- A push rod in the neck of a dinosaur figure. It links a motor's crank to the lever that turns the head.
- At each end it joins a bought ball joint with a female M6 thread, 12 mm deep. The joint's face is 30 mm from the centre of its ball.
- The balls' centres are 260 mm apart. The fitter must be able to trim this by a few millimetres and then lock it.
- Push and pull: 1.14 kN at the motor's peak torque, and 1.4 kN if someone pushes the snout sideways with 150 N.
- 12 strokes a minute, in damp air.
- 12 needed a year.

Plain M6 studding would fit both joints, but it is too slender. Its core is 4.8 mm across and buckles over 260 mm at about 780 N, below the 1.4 kN that a push on the snout brings.

So the rod is 8 mm bar, turned down and threaded M6 only at its ends. The 8 mm body alone would stand about 6 kN over the same length; the short thin ends take a little off that.

The joints' faces are 200 mm apart. A rod of 220 mm goes 10 mm into each, with 2 mm of thread to spare. Each thread is 18 mm long, which leaves 8 mm outside for a 3 mm lock nut and for trimming. The body between the threads is 184 mm long.

It is C45 bright bar, zinc-plated against damp.

The model, in CadQuery:

```python
"""Head rod."""

import cadquery as cq

LEAD_IN = 0.8
PIN, REACH, THREAD = 6, 30, 12  # of the rod ends
LINK_LENGTH = 260
ROD_D, ROD_THREADED = 8, 18  # stouter than its threads, so that a push on the snout doesn't buckle it

stud_length = 5 * round((LINK_LENGTH - 2 * REACH + 1.5 * THREAD) / 5)

# A round piece along z; its ends are chamfered.
result = (
    cq.Workplane("XY")
    .circle(PIN / 2)
    .extrude(ROD_THREADED)
    .faces(">Z")
    .workplane()
    .circle(ROD_D / 2)
    .extrude(stud_length - 2 * ROD_THREADED)
    .faces(">Z")
    .workplane()
    .circle(PIN / 2)
    .extrude(ROD_THREADED)
    .faces("<Z or >Z")
    .edges()
    .chamfer(LEAD_IN)
)
```
